We need a brake for a height-setting screw that is turned by fingertips and must then stay put. The screw is an M10 x 1 stainless post in an anodised aluminium thread. A 3.4 mm hole goes straight across the post, through its axis; the brake lives in it and can bear on the base's thread at both ends. The thread's pitch diameter is 9.35 mm.

The clamped load tries to turn the post back with about 1 N·mm. Fingers should not have to fight more than 50 N·mm from the brake. A setting takes up to six turns, some of them every week. It works from 4 to 60 °C, and the surroundings are wiped with ethanol. It goes in by hand before the post is screwed home. 1,600 a year.

A brake that bears on both sides of the thread needs no spring if it is elastic itself, so I cut a plain pellet from polyurethane cord of 70 Shore A. Cord is stock, and a cut to length is the only operation.

The length sets the braking. At 10.5 mm it is 1.15 mm longer than the thread's pitch diameter, a squeeze of about a tenth. I estimate 30 N·mm from that, well over the 1 N·mm that turns the post back and under the 50 allowed; it has to be tested, also at 4 °C, where the rubber is stiffer.

Rubber hardly changes its volume, so it must have somewhere to go. A 3 mm cord in the 3.4 mm hole fills about 87% of the space between the threads when squeezed. A 3.4 mm cord would overfill it and jam. The play also lets it slip in by hand.

The model, in build123d:

```python
"""Locking pellet. Polyurethane cord, 70 Shore A, at its free length: the base's thread squeezes it by a tenth, and it brakes the post with 30 N mm."""

from build123d import *

PELLET_D = 3
PELLET_L = 10.5

with BuildPart() as pellet:
    Cylinder(PELLET_D / 2, PELLET_L)

result = pellet.part
```
